- Base under a computer; it insulates the metal case from a metal deck and lifts out with it.
- Datum: middle of the bay on the deck; x back, y across, mm.
- Bay: a bar at x = −81, side bars at y = ±250; free behind to x = 100 at the deck. Above it, under a lid, a bar crosses at x 49 to 79, z 205 to 235; both come off. A stop button and cable glands on the wall behind stay; they reach forward as far as x = 79, within y −240 to −176 and z 53 to 156.
- Deck: M4 threads at (±60, ±200). Heads of M6 screws, 10.5 wide and 3.3 high, stand on it at (−31, 190) and (−31, −150).
- Case: 140 × 320, about 4 kg, centred at (3, 20). M4 nuts in its floor at x −42, 48 and y −80, 120. M3 screw heads, 5.7 wide and 1.7 high, hang under it at x = 4, y −75, 35, 145.
- The deck has clearance under the M4 nuts for screw heads.
- Warm, humid air.
- One per cart, 10 a year.

It must insulate, stay flat in damp warmth and hold screws under load, so I choose phenolic laminate, routed and drilled. A laser would char the edges, and char conducts.

The screw heads under the case set the thickness. The M3 heads hang 1.7 mm down, and a 4 mm plate keeps them 2.3 mm above the deck. The deck's M6 heads are 3.3 mm high, but stand 4.75 mm beyond the case's ends. Large holes clear all the heads: 13.5 mm for the M6 and 8.7 mm for the M3.

At 158 × 496 mm with 10 mm corners it drops into the bay with 2 mm to spare at the front and at each side. The case is screwed to it from below first. The plate reaches past the case at both ends, so its four deck screws are driven from above and never touch the case. With the lid, the bar above the bay and the computer's leads off, undoing those four frees plate and computer together. The plate's rear edge is flush with the stop button's face, so slide it forward against the front bar before lifting; that clears the button by 2 mm.

The part in FreeCAD (millimetres):

```python
"""Floor plate. Insulates the computer from the deck and lifts out with it; the large holes clear screw heads."""

import FreeCAD as App
import Part
from FreeCAD import Vector

POSTS = [(35, 321), (98, 144), (258, 170), (547, 170), (722, 364)]
BAR = 30
HOUSING_Y = -20
FRONT_X = 178
FLOOR_T, FLOOR_L, FLOOR_W, FLOOR_CORNER = 4, 158, 496, 10
FLOOR_X = FRONT_X + BAR + 2 + FLOOR_L / 2
FLOOR_HOLES = (120, 400)
CASE_X = 292
CASE_BOLT = (45, 100)
SPINE_X = -12
SPINE_Y = 15
SPINE_SCREW = (13, 110)
CLEAR = {3: 3.4, 4: 4.5, 5: 5.5, 6: 6.6, 8: 9}
BUTTON_HEAD = {3: 5.7, 4: 7.6, 5: 9.5, 6: 10.5}
HEAD_ROOM = 3


def both(points):
    """The points and their mirror images across y = 0."""
    return list(dict.fromkeys((x, s * y) for x, y in points for s in (-1, 1)))


def corners(dx, dy, x=0, y=0):
    return [(x + i * dx / 2, y + j * dy / 2) for i in (-1, 1) for j in (-1, 1)]


def holes(points, d, x=0, y=0):
    """Cylinders for round holes through the plate, with the points taken from (x, y)."""
    return [Part.makeCylinder(d / 2, FLOOR_T + 2, Vector(x + px, y + py, -1)) for px, py in points]


CASE_BOLTS = corners(2 * CASE_BOLT[0], 2 * CASE_BOLT[1])
SPINE_SCREWS = [(SPINE_X + SPINE_SCREW[0], SPINE_Y + k * SPINE_SCREW[1]) for k in (-1, 0, 1)]

plate = Part.makeBox(FLOOR_L, FLOOR_W, FLOOR_T, Vector(-FLOOR_L / 2, -FLOOR_W / 2, 0))
upright = [e for e in plate.Edges if abs(e.CenterOfMass.z - FLOOR_T / 2) < 0.001]
plate = plate.makeFillet(FLOOR_CORNER, upright)

case = (CASE_X - FLOOR_X, -HOUSING_Y)
cuts = holes(corners(*FLOOR_HOLES), CLEAR[4])
cuts += holes(CASE_BOLTS, CLEAR[4], *case)
cuts += holes(SPINE_SCREWS, BUTTON_HEAD[3] + HEAD_ROOM, *case)
cuts += holes(both([(POSTS[2][0] - CASE_X, POSTS[2][1])]), BUTTON_HEAD[6] + HEAD_ROOM, *case)

result = plate.cut(Part.makeCompound(cuts))
Part.show(result)
```
